A server drive tray slides in its bay on two side rails. The right one also carries two light pipes. Datum: x out from the tray's steel wall, y rearward from the drive's front face, z up from the tray's underside, in mm.
- Bay wall at x 4.3.
- Steel wall, 0.8 thick: countersunk 3 mm holes at (y, z) 77, 7.25 and 140, 18.4, where nothing may stand proud inside; a 3.8 x 3 slot at -2.4, 12.3. Its rear edge is at y 143 below z 10.8.
- Screw heads, 6 across and 1 proud, at y 16.9 and 118.5, z 7.25, fitted after the rail.
- Pipes, 2 mm thick, centred at x 1.1, ending at y 148.3. The upper is straight at z 15.8, with a lug above at y 70. The lower is at z 8.6, rising to 12.7 between y 11 and 125, with a lug below at y -5.5.
- The rear end enters the bay first and takes knocks.
- Up to 60 °C; UL 94 V-0.
- 200,000 a year.

The bay leaves 4.3 mm, so the rail is 4.1 mm thick and keeps 0.2 mm of play. PC-ABS V0 slides quietly against the bay and moulds in an open-and-shut tool.

Channels 2.2 mm wide and deep, open towards the steel wall, take the pipes; the wall then closes them in. Small recesses hold the pipes' lugs. Pockets of the same depth core the rest, which leaves 1.9 mm of plastic behind them.

Notches 8.5 mm wide at their open bottom clear the screw heads. About 1 mm of plastic remains between notch and lower pipe.

Two pegs are heat-staked flush into the countersinks. The third has a cap over the slot and can slide as the plastic grows with heat. A shoulder stands 0.1 mm behind the steel wall's rear edge, so a knock on the tip moves the pegs by no more than that.

The tip tapers in height, and its outer face slants in by 1.3 mm over the last 5 mm to find the bay.

The part in FreeCAD (millimetres):

```python
"""Right rail."""

import math

import FreeCAD as App
import Part
from FreeCAD import Vector

PLAY = 0.2
DRIVE_L = 147
DRIVE_HOLE_Z = 6.35
SCREW_YS = (DRIVE_L - 28.5 - 101.6, DRIVE_L - 28.5)
PAN_T = 0.8
PAN_R = 0.65
DRIVE_GAP = 0.3
DRIVE_SEAT = PAN_T + PAN_R - math.sqrt(PAN_R**2 - (PAN_R - DRIVE_GAP) ** 2)  # a square-edged drive lies on the foot of the bends
SCREW_Z = DRIVE_SEAT + DRIVE_HOLE_Z
FLANGE_Y = -8
EAR_Y = FLANGE_Y + PAN_T
FLOOR_REAR = 143
RIGHT_RAIL_T = 4.1
RAIL_WALL = 1.6
RAIL_FRONT = EAR_Y
RAIL_DRAFT = 3
CORE_DRAFT = 1
RIGHT_Z = (1.2, 20)
RAIL_END = 149.5
PIPE_END = 148.3
RIGHT_TIP = [(FLOOR_REAR, RIGHT_Z[0]), (RAIL_END, 3), (RAIL_END, 5), (PIPE_END, 5.6), (PIPE_END, 11), (RAIL_END, 11.5), (RAIL_END, 13),
             (PIPE_END, 13.5), (PIPE_END, 17.2), (RAIL_END, 17.4), (RAIL_END, 18.4), (FLOOR_REAR, RIGHT_Z[1])]
LEAD_L = 5
RIGHT_LEAD = 1.3
SHOULDER_Y, SHOULDER_Z = (FLOOR_REAR + PLAY / 2, 147), (2.5, 7.3)
NOTCH_R, NOTCH_MOUTH, NOTCH_CROWN = 3.3, 8.5, 6.6
RAIL_POCKETS = [(0.4, 11.2, 7.2), (23, 48, 10.2), (49.2, 74.2, 10.2), (79.8, 95, 10.2), (96.2, 112.4, 10.2),
                (124.4, 141, 6.4)]  # from, to, and the top under the light pipes
FLUSH_PEGS, PEG_D, PEG_HOLE, PEG_HEAD = [(77, SCREW_Z), (140, 18.4)], 2.8, 3, 4.1
FRONT_PEG = (-2.4, 12.3)
PEG_CAP_D = 4.4
PEG_CAP_H = 0.7
PIPE_D = 2
PIPE_TIP = -41
WINDOW_ZS = (8.6, 15.8)
PIPES = [(WINDOW_ZS[0], 4.1, -5.5, -1), (WINDOW_ZS[1], 0, 70, 1)]  # height at the ends, rise between them, the lug's y and side
PIPE_BENDS, PIPE_BEND_R, PIPE_LUG = (-4, 11, 125, 140), 15, (3, 0.9, 1.4)
HEIGHT = 26


def span(y0, y1, z0, z1):
    """A rectangle by its limits."""
    return [(y0, z0), (y1, z0), (y1, z1), (y0, z1)]


def inset(points, distance):
    """A counterclockwise outline moved inwards, with sharp corners."""
    corners = [Vector(*point) for point in points]
    moved = []
    for before, corner, after in zip(corners[-1:] + corners[:-1], corners, corners[1:] + corners[:1]):
        u, v = (corner - before).normalize(), (after - corner).normalize()
        scale = distance / (1 + u.dot(v))
        moved.append((corner.x - (u.y + v.y) * scale, corner.y + (u.x + v.x) * scale))
    return moved


def rounded(points, radii, x=0, closed=True):
    """A wire through (y, z) points, with a radius for each corner; 0 leaves it sharp."""
    corners = [Vector(x, *point) for point in points]
    stops = []
    for before, corner, after, radius in zip(corners[-1:] + corners[:-1], corners, corners[1:] + corners[:1], radii):
        if not radius:
            stops.append((corner, [], corner))
            continue
        u, v = (corner - before).normalize(), (after - corner).normalize()
        half = u.getAngle(v) / 2
        start = corner - u * (radius * math.tan(half))
        end = corner + v * (radius * math.tan(half))
        middle = corner + (v - u).normalize() * (radius / math.cos(half) - radius)
        stops.append((start, [Part.Arc(start, middle, end).toShape()], end))
    edges = []
    for (_, arc, end), (start, _, _) in zip(stops, stops[1:] + stops[:1]):
        edges += arc + [Part.LineSegment(end, start).toShape()]
    return Part.Wire(edges if closed else edges[:-1])


def drafted(points, height, draft, radii=None):
    """A solid from an outline on x = 0 to x = height, narrowing by the draft angle."""
    radii = radii or [0] * len(points)
    distance = abs(height) * math.tan(math.radians(draft))
    base = rounded(points, radii)
    top = rounded(inset(points, distance), [radius - distance if radius else 0 for radius in radii], height)
    return Part.makeLoft([base, top], True, True)


def pipe_path(z, rise):
    """The middle line of a light pipe's groove; the lower one rises over the drive's screws."""
    if not rise:
        return rounded([(PIPE_TIP, z), (RAIL_END, z)], [0, 0], closed=False)
    bends = zip(PIPE_BENDS, (z, z + rise, z + rise, z))
    points = [(PIPE_TIP, z), *bends, (RAIL_END, z)]
    return rounded(points, [0] + [PIPE_BEND_R] * len(PIPE_BENDS) + [0], closed=False)


def pipe_groove(z, rise, depth):
    """The groove for a light pipe, open at both ends of the rail."""
    half = (PIPE_D + PLAY) / 2
    floor = half - depth * math.tan(math.radians(CORE_DRAFT))
    points = [(0, z - half), (depth, z - floor), (depth, z + floor), (0, z + half), (0, z - half)]
    profile = Part.makePolygon([Vector(px, PIPE_TIP, pz) for px, pz in points])
    return pipe_path(z, rise).makePipeShell([profile], True, False, 1)


def pipe_lug(z, y, side, play=0):
    """The lug that locates a light pipe in the rail. It points away from the other pipe."""
    return span(y - play / 2, y + PIPE_LUG[0] + play / 2, *sorted((z + PLAY, z + side * (PIPE_D / 2 + PIPE_LUG[1] + 3 * play))))


def rail_body(thickness, zs, tip, lead):
    """The outside of a rail, with its inner face on x = 0, notches for the heads of the drive's screws and a tapered tip."""
    end = max(y for y, z in tip)
    outline = [(RAIL_FRONT, zs[0]), *tip, (RAIL_FRONT, zs[1])]
    body = drafted(outline, thickness, RAIL_DRAFT)
    outer_edges = [edge for edge in body.Edges if edge.CenterOfMass.x > thickness - 0.01]
    front_edge = min(outer_edges, key=lambda edge: edge.CenterOfMass.y)
    body = body.makeChamfer(thickness / 4, [front_edge])

    # The notches run on below the rail, down to z = 0
    crown_z = SCREW_Z + NOTCH_R
    mouth = NOTCH_MOUTH + (NOTCH_MOUTH - NOTCH_CROWN) * zs[0] / (crown_z - zs[0])
    for y in SCREW_YS:
        notch = [(y - mouth / 2, 0), (y + mouth / 2, 0), (y + NOTCH_CROWN / 2, crown_z), (y - NOTCH_CROWN / 2, crown_z)]
        body = body.cut(drafted(notch, thickness, -RAIL_DRAFT, [0, 0, NOTCH_R, NOTCH_R]))

    corner = Part.makePolygon([
        Vector(thickness, end - LEAD_L, 0),
        Vector(thickness, end, 0),
        Vector(thickness - lead, end, 0),
        Vector(thickness, end - LEAD_L, 0),
    ])
    return body.cut(Part.Face(corner).extrude(Vector(0, 0, HEIGHT)))


def rail_pegs():
    """Two pegs are heat-staked flush into countersinks, and the front one over a slot ahead of the drive.

    They are drawn as staked. The mould makes them plain, 2.8 across: the two flush ones 1.1 long, the front one 2.5.
    """
    sink = (PEG_HEAD - PEG_HOLE) / 2
    shank = PAN_T - sink
    outwards = Vector(-1, 0, 0)
    y, z = FRONT_PEG
    pegs = [
        Part.makeCylinder(PEG_D / 2, PAN_T, Vector(0, y, z), outwards),
        Part.makeCylinder(PEG_CAP_D / 2, PEG_CAP_H, Vector(-PAN_T, y, z), outwards),
    ]
    for y, z in FLUSH_PEGS:
        pegs.append(Part.makeCylinder(PEG_D / 2, shank, Vector(0, y, z), outwards))
        pegs.append(Part.makeCone(PEG_HOLE / 2, PEG_HEAD / 2, sink, Vector(-shank, y, z), outwards))
    return pegs


rail = rail_body(RIGHT_RAIL_T, RIGHT_Z, RIGHT_TIP, RIGHT_LEAD)
core = PIPE_D + PLAY
for y0, y1, top in RAIL_POCKETS:
    rail = rail.cut(drafted(span(y0, y1, RIGHT_Z[0] + RAIL_WALL, top), core, CORE_DRAFT, [1] * 4))
for z, rise, lug_y, side in PIPES:
    rail = rail.cut(pipe_groove(z, rise, core))
    rail = rail.cut(drafted(pipe_lug(z, lug_y, side, PLAY), core, CORE_DRAFT))

# A knock on the tip goes through this shoulder into the wall's rear edge
shoulder = drafted(span(*SHOULDER_Y, *SHOULDER_Z), -PAN_T, CORE_DRAFT)
rail = rail.multiFuse([shoulder, *rail_pegs()]).removeSplitter()

result = rail
Part.show(result)
```
